Under the hub of a cargo drone hangs a carrier with the batteries on top and the payload below. Datum: its centre, x across the aircraft.

- It rests on four shelves, 18 mm wide, with M4 bolts at x = ±144, y = ±67.
- The legs leave room up to x = ±155. The carrier is slid in along y.
- Two packs, 210 x 95 x 70 mm each, are strapped on top. The operator shifts them to balance the load.
- Payloads and camera mounts hang from M4 screws at varying places.
- Payload and packs weigh 205 N together; allow 3 g.
- Our deburring tumbler takes pieces up to 300 mm long.
- Rain and dirt. 1,000 a year, with no money for tooling.

No tooling and a flat job lead to a laser-cut plate, tumbled and anodised. The body is 250 x 224 mm and takes both packs side by side, standing on edge between the outer strap slots. Four ears reach out to the bolts and end at x = ±150, which clears the legs and just fits the 300 mm tumbler.

Four strap slots, 178 mm long and 12 mm wide, let the packs shift along y. Four slots of 4.5 mm take M4 screws at varying places. They lie at x = ±105, clear of the packs, which cover the plate up to x = ±70. Under a pack even a button head would stand 2.2 mm proud and press into the cells, which can set them on fire. So there are no screw slots nearer the middle; a bar between the four holds what must hang there.

The slots decide the thickness. Beside the inner ones only two rails remain, 23 mm wide each. At 3 g, with all 615 N at the middle, half goes to each side: 308 N x 94 mm = 29 N m. In 4 mm plate the rails have 123 mm3, so the stress is about 235 MPa. That is close to the yield of common 6061-T6 but about half that of 7075-T6, so I use the stronger alloy and keep the plate thin.

The part in build123d (millimetres):

```python
"""Battery tray."""

from build123d import *

M4_CLEAR = 4.5
LEG_Y = 67
TRAY_HALF = (125, 112)
TRAY_CORNER = 13
TRAY_T = 4  # the rails beside the strap slots carry the payload at 3 g
TRAY_BOLT_X, TRAY_EAR_W = 144, 16
TRAY_EAR_X = 150
STRAP_SLOTS_X, STRAP_SLOT = (50, 80), (178, 12)
SMALL_SLOTS_X, SMALL_SLOTS_Y, SMALL_SLOT = 105, 48, (34, 4.5)  # for M4 screws, whose heads must stay clear of the packs
END_SLOT_Y, END_SLOT = 84, (31, 10)


def four_ways(quarter):
    """A closed outline from its first quarter, which runs anticlockwise."""
    half = [*quarter, *[(-x, y) for x, y in reversed(quarter)]]
    return [*half, *[(-x, -y) for x, y in half]]


TRAY_BOLTS = [(sx * TRAY_BOLT_X, sy * LEG_Y) for sx in (1, -1) for sy in (1, -1)]

(x, y), ear = TRAY_HALF, TRAY_EAR_W / 2
quarter = [(x, LEG_Y - ear - 12), (x + 10, LEG_Y - ear), (TRAY_EAR_X, LEG_Y - ear), (TRAY_EAR_X, LEG_Y + ear), (x + 10, LEG_Y + ear),
           (x, LEG_Y + ear + 10), (x, y - TRAY_CORNER), (x - TRAY_CORNER, y)]
with BuildPart() as tray:
    with BuildSketch() as plan:
        Polygon(*four_ways(quarter), align=None)
        fillet(plan.vertices(), 5)
        with Locations(*[(way * at, 0) for at in STRAP_SLOTS_X for way in (1, -1)]):
            SlotOverall(*STRAP_SLOT, rotation=90, mode=Mode.SUBTRACT)
        with GridLocations(2 * SMALL_SLOTS_X, 2 * SMALL_SLOTS_Y, 2, 2):
            SlotOverall(*SMALL_SLOT, rotation=90, mode=Mode.SUBTRACT)
        with GridLocations(0, 2 * END_SLOT_Y, 1, 2):
            SlotOverall(*END_SLOT, mode=Mode.SUBTRACT)
        with Locations(*TRAY_BOLTS):
            Circle(M4_CLEAR / 2, mode=Mode.SUBTRACT)
    extrude(amount=TRAY_T)

result = tray.part
```
